Door frames, luggage trolleys and cleaning carts scrape along the painted plastic skirt of a hotel delivery robot, and this piece protects the front half of it, from one side seam round the nose to the other. In plan the skirt is an ellipse about the robot's centre, reaching 248 mm to each side and 253 mm forward; its wall is straight and upright from its lower edge, 39 mm above the floor, up to 75 mm. The side seams lie on the cross line through that centre, where a rear half begins and needs a gap of about 1.5 mm. The piece may stand out 5 mm at most. We build 300 robots a year.

Scrapes will happen daily, so the colour must go right through. I use blue polycarbonate sheet, which is tough and needs no paint.

The skirt's upright zone is the useful one: there the surface curves in one direction only, and a flat strip can be rolled hot to fit without a forming tool. The strip is 19 mm high, well inside the 36 mm available, and 2 mm thick.

An ellipse is awkward to roll, so I replace it by three arcs: about 245 mm radius round the nose and 249.5 mm on each flank, with straight lands of 3 mm between them. The inside face is laid out for the glue, 0.2 mm off the skirt at 248.2 mm to the side and 253.2 mm in front. Between these points the arcs stray from the ellipse: the gap grows to 0.3 mm round the nose and to 0.7 mm on each flank, about 90 mm ahead of the seam. The glue must therefore be an elastic one that fills 0.7 mm, and the strip stands out 2.7 mm at most. Each end stops 0.8 mm short of the cross line, which gives a 1.6 mm gap to the rear half. The section is plain, without holes.

CAD program (build123d, mm):

```python
"""Rubbing strip. Half of the band that stands proud of the skirt and takes knocks: three rolled arcs with short lands between.

The origin is on the robot's upright centre line, level with the strip's lower edge, 50 above the floor; -Y is forward.
"""

import math
from build123d import *

SKIN = [
    (0, 248, 253, 253, 2, 2),
    (75, 248, 253, 253, 2, 2),
    (160, 246, 251, 251, 2, 2),
    (240, 243, 248, 247, 2, 2),
    (300, 239, 243, 236, 2, 2),
    (340, 234, 237, 223, 2.05, 2.1),
    (430, 216, 223, 200, 2.45, 2.7),
    (520, 195, 215, 188, 3.4, 3.6),
    (635, 183, 209, 178, 4.8, 4.8),
    (760, 190, 205, 171, 5.2, 5.6),
    (870, 200, 204, 167, 5.5, 6.2),
    (960, 204, 204, 165, 5.5, 6.5),
]
SEAM = 0.8
BOND = 0.1
STRIPE_H = 19
STRIPE_T = 2


def outline(*corners):
    """A face through corners (x, y), or (x, y, radius) where they are rounded."""
    with BuildSketch(mode=Mode.PRIVATE) as sketch:
        with BuildLine():
            Polyline([corner[:2] for corner in corners], close=True)
        make_face()
        for x, y, *radius in corners:
            if radius:
                fillet(sketch.vertices().sort_by_distance((x, y, 0))[0], radius[0])
    return sketch.sketch.face()


def folded(path, thickness):
    """The section of a bent sheet that lies to the left of a path. Inside radii are one thickness unless a corner names its own."""
    points = [Vector(*corner[:2]) for corner in path]
    ways = [(b - a).normalized() for a, b in zip(points, points[1:])]
    near, far = [], []
    for corner, point, before, after in zip(path, points, [ways[0], *ways], [*ways, ways[-1]]):
        across = point + Vector(0, 0, 1).cross(before + after) * (thickness / (1 + before.dot(after)))
        turn, radius = before.cross(after).Z, corner[2] if len(corner) > 2 else thickness
        bent = abs(turn) > 1e-6
        near.append((point.X, point.Y, radius + thickness * (turn > 0))[:2 + bent])
        far.append((across.X, across.Y, radius + thickness * (turn < 0))[:2 + bent])
    return outline(*near, *reversed(far))


a, b, land = SKIN[0][1] + 2 * BOND, SKIN[0][2] + 2 * BOND, 3
spread = (b - a - land) / (math.sqrt(2) - 1)
nose = b - land - (spread + land) / math.sqrt(2)
flank = nose + spread
corner = land + flank * math.tan(math.radians(22.5))
with BuildPart() as strip:
    with BuildSketch():
        add(folded([(a, -SEAM), (a, -corner, flank), (0, -corner - a, nose), (-a, -corner, flank), (-a, -SEAM)], STRIPE_T))
    extrude(amount=STRIPE_H)

result = strip.part
```
